A last gear that gives way when a child holds the wheel. It turns loosely on a 4 mm steel axle and drives it through a toothed dog fixed beside it.

- Mesh: a 12-tooth pinion, module 0.5, 20 degrees, shift 0.3, at 15.1 mm centres; ratio 4:1. The pinion reaches 1 mm past the gear on the side away from the dog.
- Dog: acetal, face 14.4 mm across, with six notches at 60 degrees, 2.9 mm wide and 0.66 deep, with 45 degree flanks, from radius 4.1 outwards.
- A coil spring, 6.4 mm outside, presses on the other face with 14 N when the clutch slips; its end sits 4.4 mm from the dog's face.
- It must drive up to 0.15 N m and slip by 0.2 N m, many times over.
- The same gear serves the neck with a softer spring.
- Greased, closed case. 150,000 a year.

Acetal suits a gear that must run on steel and slide over its own ratchet, and moulding makes teeth and ratchet together. A ratio of 4:1 gives 48 teeth, with a shift of -0.1 to suit the centres. At 0.2 N m the teeth carry 0.2 / 0.012 = 17 N. Over a width of 4 mm that is about 21 MPa at the root, a third of what acetal bears.

Six face teeth, 0.6 mm high, fit the dog's notches. When they ride out, the gear moves 0.6 mm towards the spring and stays in mesh. Without friction 14 N at a radius of 5.5 mm slips at only 0.08 N m. Friction has to supply the rest. On the 45 degree flanks alone, 0.15 N m would take a coefficient of 0.32. Greased acetal on acetal gives about 0.1 to 0.2, which makes 0.09 to 0.12 N m. Friction on the axle and on the pinion's teeth adds to that, but may not close the gap. So the slip torque must be measured, and if it is under 0.15 N m, the spring's 14 N must be raised in proportion.

The back is recessed by 2 mm, which leaves a 2 mm web and a 1.5 mm rim that shrink evenly. A hub 7.6 mm across stands 0.4 mm proud as the spring's seat. The bore has 0.2 mm of play.

The model, in CadQuery:

```python
"""Clutch gear. Z runs along the axle from the gear's back, on the spring's side; the dog's face is at z = 4."""

import math
import cadquery as cq

PLAY = 0.2
MODULE = 0.5
BACKLASH = 0.05
AXLE_D = 4
WHEEL_SHIFT = -0.1
CLUTCH_TEETH = 48
CLUTCH_W = 4
DOG_R = 7.2
DOG_TEETH = 6
DOG_LIFT = 0.6


def polar(radius, degrees):
    return (radius * math.cos(math.radians(degrees)), radius * math.sin(math.radians(degrees)))


def tan(degrees):
    return math.tan(math.radians(degrees))


def gear(count, shift, module=MODULE):
    """The outline of an involute spur gear with one tooth on +X."""
    pitch = module * count / 2
    base, root, tip = pitch * math.cos(math.radians(20)), pitch + module * (shift - 1.25), pitch + module * (shift + 1)
    roll = lambda r: math.tan(math.acos(base / r)) - math.acos(base / r)
    half = lambda r: math.degrees((module * (math.pi / 2 + 2 * shift * tan(20)) - BACKLASH) / (2 * pitch) + roll(pitch) - roll(r))
    middle = 0.6 * root + 0.4 * tip
    outline = cq.Workplane("XY").moveTo(*polar(root, half(root) - 360 / count))
    for k in range(count):
        at = k * 360 / count
        outline = (
            outline.lineTo(*polar(root, at - half(root)))
            .threePointArc(polar(middle, at - half(middle)), polar(tip, at - half(tip)))
            .lineTo(*polar(tip, at + half(tip)))
            .threePointArc(polar(middle, at + half(middle)), polar(root, at + half(root)))
        )
    return outline.close()


def ratchet(wheel, outer):
    """The face teeth of the overload clutch, with flanks of 45 degrees."""
    foot, crest = 1.1 + DOG_LIFT, 0.8
    tooth = (
        cq.Workplane("YZ", origin=(4.2, 0, CLUTCH_W))
        .polyline([(-foot, -0.3), (foot, -0.3), (crest, DOG_LIFT), (-crest, DOG_LIFT)])
        .close()
        .extrude(outer - 4.2)
    )
    for k in range(DOG_TEETH):
        wheel = wheel.union(tooth.rotate((0, 0, 0), (0, 0, 1), k * 360 / DOG_TEETH))
    return wheel


wheel = gear(CLUTCH_TEETH, WHEEL_SHIFT).extrude(CLUTCH_W)
wheel = wheel.cut(cq.Workplane(obj=cq.Solid.makeCone(19.6 / 2, 19.6 / 2 - 2 * tan(3), 2)))
wheel = wheel.union(cq.Workplane("XY", origin=(0, 0, -0.4)).circle(7.6 / 2).extrude(2.9))
wheel = ratchet(wheel, DOG_R - 0.4)
wheel = wheel.cut(cq.Workplane("XY", origin=(0, 0, -1)).circle((AXLE_D + PLAY) / 2).extrude(CLUTCH_W + 1))

result = wheel
```
